- Closes the underside of a robot's base and carries its controller, about 1 kg.
- Datum: the recess's centre, and the table surface for heights.
- The base has a recess 219 mm across and 4 mm deep. Twelve M3 threads lie on a 209 mm circle, the first at 15°. Screw heads are 1.65 mm high and must not touch the table.
- A foam gasket, 195 to 202 mm across, seals inside the screws.
- Four M3 standoffs for the boards stand on a 102 × 82 mm rectangle.
- A braking resistor is held by M3 screws at (20, 83.5) and (−20, 60.5) mm. It gives 720 W for 0.3 s, and needs metal to take the heat.
- Yearly need: 800.

A flat disc does the whole job, so it is laser cut from sheet with no bends and no tool to pay for.

The recess sets the thickness. Of its 4 mm, the screw heads take 1.65 mm; a 2 mm plate leaves them 0.35 mm above the table. In 5052 aluminium it weighs about 0.20 kg, against 0.59 kg in steel. It also takes the braking heat: one burst is 720 × 0.3 = 216 J, which warms the whole plate by little more than 1 K once it has spread.

The disc is 218 mm across, 0.5 mm a side less than the recess. All eighteen holes are 3.4 mm, for M3. The twelve at the rim are 54 mm apart, press the gasket evenly, and keep 2.8 mm of metal to the edge.

The model, in OpenSCAD:

```openscad
// Bottom plate. z = 0 is its underside, 2 mm above the table; z points up into the base.

$fn = 96;

PLATE_D = 218;
PLATE_T = 2;
PLATE_PCD = 209;
STACK_HOLES = [102, 82];
RESISTOR_Y = 72;
RESISTOR_HOLES = [40, 23];
CLEAR = 3.4;

function polar(radius, angle) = radius * [cos(angle), sin(angle)];

function corners(size) =
    [for (c = [[1, 1], [-1, 1], [-1, -1], [1, -1]]) [c.x * size.x / 2, c.y * size.y / 2]];

PLATE_ANGLES = [for (k = [0:11]) (k + 0.5) * 360 / 12];
RESISTOR_POINTS = [for (i = [0, 2]) corners(RESISTOR_HOLES)[i] + [0, RESISTOR_Y]];

module holes(points) {
    for (p = points)
        translate(p)
            circle(d = CLEAR);
}

linear_extrude(height = PLATE_T)
    difference() {
        circle(d = PLATE_D, $fn = 360);
        holes([for (angle = PLATE_ANGLES) polar(PLATE_PCD / 2, angle)]);
        holes(corners(STACK_HOLES));
        holes(RESISTOR_POINTS);
    }
```
